The fixed core ends a solenoid's guide tube: it attracts the plunger, vents the pilot air and carries the nut that holds the coil. Datum: the tube's open end; z outward.

- Tube: 9 mm outside, 7.5 mm bore, with a 0.25 mm chamfer at its end; joined airtight.
- Plunger: its rear face rests at z = -5.65 and must stop on the core after 0.8 mm.
- A sprung rubber pad, 2.8 mm across and flush with that face, must shut the vent after 0.3 mm.
- The vent is to pass at least what a 1 mm hole does, to the outer end.
- Coil: 9.1 mm bore, slid on from outside, ends at z = 11.
- Nut: M8 × 0.75, threaded from z = 11.6 to 19.6; inner floor at 20.6. A slit beside its threaded insert leads the air out.
- Loads: 10 bar inside; 100 N sideways at z = 22.
- 20,000 a year.

Soft-magnetic 430 stainless carries the field and resists damp air. The core is turned from bar and laser-welded to the tube.

A 7.47 mm spigot enters the tube, and its pole face lies at z = -4.85, which gives the 0.8 mm stroke. From that face a vent seat, 1.4 mm across, stands out 0.5 mm, so the pad meets it after 0.3 mm. The vent is 1 mm at the seat and opens to 2.5 mm after 3.85 mm, so only a short length is narrow.

At the joint a chamfer matches the tube's, and the weld lies below the surface. The outside is 9 mm like the tube, and tapers to 8 mm at z = 10 so that the coil slides on easily.

A 6.8 mm relief leads to the thread. With 100 N at the nut's outer face, 12 mm away, it bends at 40 MPa. The core ends at 18.5, 2.1 mm short of the nut's floor, so the air gets out.

CAD program (FreeCAD, mm):

```python
"""Core. Here z counts from the valve body's end, so the brief's datum, the tube's open end, lies at z = 50."""

import FreeCAD as App
import Part
from FreeCAD import Vector

SEAT_D = 1
PIN_Z = 19.5
TIP_D = 3
LIFT, HAND_LIFT, VENT_GAP = 0.8, 0.65, 0.3  # the plunger's stroke by coil and by override; a sprung pad shuts the vent before either
TUBE_D = 9
TUBE_BORE = 7.5
TUBE_END = 50
PLUNGER_L = 24
PLUNGER_Z = PIN_Z + TIP_D / 2 - HAND_LIFT
CORE_Z, CORE_FIT_D = PLUNGER_Z + PLUNGER_L + LIFT, TUBE_BORE - 0.03
CORE_SHOULDER, CORE_THREAD_Z, CORE_END, RELIEF_D = 60, 61.5, 68.5, 6.8  # the end stays 2 clear of the nut's floor, for the pilot's exhaust
COIL_LEAD, WELD_V = 0.9, 0.25  # the coil slides on over a cone, and over a weld that lies in a groove
VENT_SEAT_H, VENT_LAND, VENT_D, VENT_DEPTH = LIFT - VENT_GAP, 1.4, 2.5, 20
NUT_THREAD = 8

seat, spigot, crest, relief = CORE_Z - VENT_SEAT_H, CORE_FIT_D / 2, NUT_THREAD / 2, RELIEF_D / 2
profile = [
    (0, seat), (VENT_LAND / 2, seat), (VENT_LAND / 2 + VENT_SEAT_H, CORE_Z), (spigot, CORE_Z), (spigot, TUBE_END),
    (TUBE_D / 2 - WELD_V, TUBE_END), (TUBE_D / 2, TUBE_END + WELD_V), (TUBE_D / 2, CORE_SHOULDER - COIL_LEAD), (crest, CORE_SHOULDER),
    (relief, CORE_SHOULDER), (relief, CORE_THREAD_Z), (crest, CORE_THREAD_Z), (crest, CORE_END - crest + relief), (relief, CORE_END), (0, CORE_END),
    (0, seat),
]
core = Part.Face(Part.makePolygon([Vector(x, 0, z) for x, z in profile])).revolve(Vector(0, 0, 0), Vector(0, 0, 1), 360)
core = core.cut(Part.makeCylinder(VENT_D / 2, VENT_DEPTH, Vector(0, 0, CORE_END - VENT_DEPTH)))
core = core.cut(Part.makeCylinder(SEAT_D / 2, CORE_END - seat + 2, Vector(0, 0, seat - 1)))

result = core
Part.show(result)
```
